Bearing carrier for the cross shafts in a robot's wrist. Two identical ones are fitted per robot, so 200 a year.
- Datum: the floor of the belt's room in the wrist body. Depths run inward.
- The body has a bore of 35 and four M4 threads on a 52 circle. The room is 68 wide, and a belt runs 7 above its floor.
- Inside, a 10 mm shaft turns in two bearings 10 x 22 x 6. A mitre gear's hub ends at depth 32, and the inner bearing starts there. The outer one ends 1 above the floor. A sleeve with a seal goes between.
- In the upper position the carrier is also the wrist's tilt journal: a bearing 35 x 55 x 10 sits on it at depth 19 to 29, and a seal for 35 runs on it at 10 to 17.
- That journal carries up to 2.7 kN, when the forearm's peak torque of 220 Nm twists the wrist.
- Water can reach the outer seal.

One piece has to be a housing inside and a journal outside, and both must run true to each other. So it is turned, with the journal and the bearing bore cut in one chucking.

The outside is 35 mm, for body, tilt bearing and seal alike. The bore is 22 mm, which leaves a 6.5 mm wall. 2.7 kN bends it with under 20 MPa; what matters is the surface. Spray reaches the seal's track, so the steel is stainless 420, passivated.

The bore runs through to a 20 mm lip at the outer end. The outer bearing stops against the lip, and the sleeve and second bearing follow from the inside.

A flange 66 mm across and 4 mm thick lies on the floor. Its four M4 screws are countersunk, since the belt passes only 3 mm above. Raised heads of 4 mm would touch it.

The part in CadQuery (millimetres):

```python
"""Cartridge. Z runs outward along the cross shaft, from the wrist's middle; the floor of the belt's room lies at z = 56."""

import cadquery as cq

LEAD_IN = 0.5      # chamfer on shaft ends, spigots and seats
TIGHT = 0.01       # comes off the bore that seats the two small bearings
CLEAR = {3: 3.4, 4: 4.5, 5: 5.5, 6: 6.6, 8: 9, 10: 11, 12: 13.5, 16: 18}
FLAT_HEAD = 2.24   # ISO 10642, in diameters of the thread

J6_MITRE_BACK = 24
BELT_FLOOR = 56
SEAT = (22 - TIGHT) / 2

# The (r, z) outline, turned about Z
cartridge = (
    cq.Workplane("XZ")
    .polyline([
        (35 / 2, J6_MITRE_BACK),
        (35 / 2, BELT_FLOOR),
        (66 / 2, BELT_FLOOR),
        (66 / 2, 60),
        (20 / 2, 60),
        (20 / 2, 57),
        (SEAT, 57),
        (SEAT, J6_MITRE_BACK),
    ])
    .close()
    .revolve(360, (0, 0), (0, 1))
)

# Lead-ins: both rims of the flange, the sleeve's end, the mouth of the upper bore
cartridge = (
    cartridge
    .edges("%CIRCLE").edges(cq.selectors.RadiusNthSelector(-1)).chamfer(LEAD_IN)
    .faces("<Z").edges("%CIRCLE").chamfer(LEAD_IN)
    .faces(">Z").edges("%CIRCLE").edges(cq.selectors.RadiusNthSelector(0)).chamfer(LEAD_IN)
)

# Four countersunk M4 bolts through the flange
result = (
    cartridge
    .faces(">Z").workplane(origin=(0, 0, 60))
    .polarArray(52 / 2, 45, 360, 4)
    .cskHole(CLEAR[4], FLAT_HEAD * 4, 90)
)
```
